A robot's upper arm is driven by this last gear of its shoulder drive, with up to 3.4 N·m through 110° of travel. Measured along the joint's axis from the motor's mounting face, a hardened pinion of 18 teeth, module 0.5, reaches from 10.5 to 18.5 mm at a centre distance of 28.5 mm, a bearing of 20 × 27 × 4 mm sits in the casing from 22 to 26 mm, and the arm's face lies at 35.5 mm, with a 9 mm reamed bore, three M3 threads 5.5 mm long and a dowel hole of 3.03 mm, all four on a 7 mm radius. The arm is already in place when the wheel goes in from the motor's side; a 6 × 2.5 mm disc magnet on the axis must show its free face to a sensor, 10 mm from the datum, and 1000 wheels are made each year.

The centre distance calls for 96 teeth. I make wheel and hub as one turned piece, so teeth, bearing seat and pilot share an axis and no joint between them can slip. At peak torque the teeth carry 3.4 / 0.024 = 142 N. The material is 7075 aluminium, hobbed 5 mm wide.

Everything beyond the 22.5 mm shoulder is 20 mm or less in diameter, so the hub slips through the bearing from outside. A 9 mm spigot, 5 mm long, centres the arm.

Three M3 screws pass through the whole hub from the gear side, with their heads sunk 4 mm. They are of A2 stainless steel, since ordinary steel so near the magnet would draw off the field that the sensor reads. A pressed 3 mm dowel sets the angle. If the screws slipped, it would take 3.4 / 0.007 = 490 N, or 69 MPa in shear.

The magnet sits 1 mm deep in a 6.1 mm seat between the screw heads, which puts its face at 10 mm.

The part in CadQuery (millimetres):

```python
"""Shoulder wheel."""

import math
import cadquery as cq

PRESS = 0.02
FIT = 0.01


def polar(r, angle, centre=(0, 0)):
    return centre[0] + r * math.cos(math.radians(angle)), centre[1] + r * math.sin(math.radians(angle))


B6704 = (20, 27, 4)
MODULE = 0.5
BACKLASH = 0.04
OUTPUT_TEETH = 96
GEAR_W = 5
STAGE_2 = 11.5
GEAR_ROOM = 21
WAVE_T = 1
MAGNET_D = 6
MAGNET_SUNK = 1
DOWEL_D, DOWEL_DEPTH = 3, 6
MOTOR_FACE = 50
HUB_BEARING = GEAR_ROOM + WAVE_T
HUB_SHOULDER_D = 22.5
HUB_BOLT_R = 7
AXLE_D = 9
HUB_SCREWS, HUB_DOWEL, HUB_SCREW_SEAT = [polar(HUB_BOLT_R, a) for a in (0, 120, 240)], polar(HUB_BOLT_R, 180), (6, 4)
HUB_SPIGOT_L = 5
ARM_PAD = 14.5


def gear_outline(plane, teeth):
    """Involute spur teeth of 20 degrees, the first one on +x."""
    pitch = MODULE * teeth / 2
    base, tip, root = pitch * math.cos(math.radians(20)), pitch + MODULE, pitch - 1.25 * MODULE

    def involute(r):
        a = math.acos(min(base / r, 1))
        return math.degrees(math.tan(a) - a)

    def half(r):
        return 90 / teeth - math.degrees(BACKLASH / 2 / pitch) + involute(pitch) - involute(r)

    outline = plane.moveTo(*polar(root, -half(root)))
    for k in range(teeth):
        middle = 360 * k / teeth
        up, down = ([polar(r, middle + side * half(r)) for r in (root, pitch, tip)] for side in (-1, 1))
        outline = (
            outline.threePointArc(up[1], up[2])
            .lineTo(*down[2])
            .threePointArc(down[1], down[0])
            .lineTo(*polar(root, middle + 360 / teeth - half(root)))
        )
    return outline.close()


RIGHT_HUB = (HUB_BEARING, MOTOR_FACE - ARM_PAD)


def hub_profile(shoulder, end):
    """From the end of a wheel's hub back to its teeth."""
    journal = (B6704[0] - FIT) / 2
    return [(journal - 0.8, end), (journal, end - 0.8), (journal, shoulder), (HUB_SHOULDER_D / 2, shoulder), (HUB_SHOULDER_D / 2, STAGE_2 + GEAR_W)]


def spigot_profile():
    r, end = (AXLE_D - FIT) / 2, RIGHT_HUB[1] + HUB_SPIGOT_L
    return [(r - 1, end), (r, end - 1), (r, RIGHT_HUB[1])]


def hub_wheel(hub, pilot):
    """It slips through the casing's bearing, a pilot centres the arm on it and a dowel clocks it, and three screws from outside draw both together."""
    profile = pilot + hub_profile(*hub)
    back = cq.Workplane("XY", origin=(0, 0, STAGE_2))
    front = cq.Workplane("XY", origin=(0, 0, hub[1]))

    teeth = gear_outline(back, OUTPUT_TEETH).extrude(GEAR_W)
    boss = (
        cq.Workplane("XZ")
        .polyline([(0, profile[0][1]), *profile, (0, profile[-1][1])])
        .close()
        .revolve(360, (0, 0, 0), (0, 1, 0))
    )
    wheel = teeth.union(boss)

    # screws, with their heads sunk in the back
    wheel = wheel.copyWorkplane(back).pushPoints(HUB_SCREWS).circle(3.4 / 2).cutBlind(hub[1] - STAGE_2)
    wheel = wheel.copyWorkplane(back).pushPoints(HUB_SCREWS).circle(HUB_SCREW_SEAT[0] / 2).cutBlind(HUB_SCREW_SEAT[1])

    # magnet
    wheel = wheel.copyWorkplane(back).circle((MAGNET_D + 0.1) / 2).cutBlind(MAGNET_SUNK)

    # dowel: drilled, then reamed, with a lead-in
    ream = DOWEL_D - PRESS
    wheel = wheel.copyWorkplane(front).pushPoints([HUB_DOWEL]).circle((ream - 0.2) / 2).cutBlind(-(DOWEL_DEPTH + 0.7))
    return wheel.copyWorkplane(front).pushPoints([HUB_DOWEL]).cskHole(ream, DOWEL_D + 0.6, 90, DOWEL_DEPTH)


result = hub_wheel(RIGHT_HUB, spigot_profile())
```
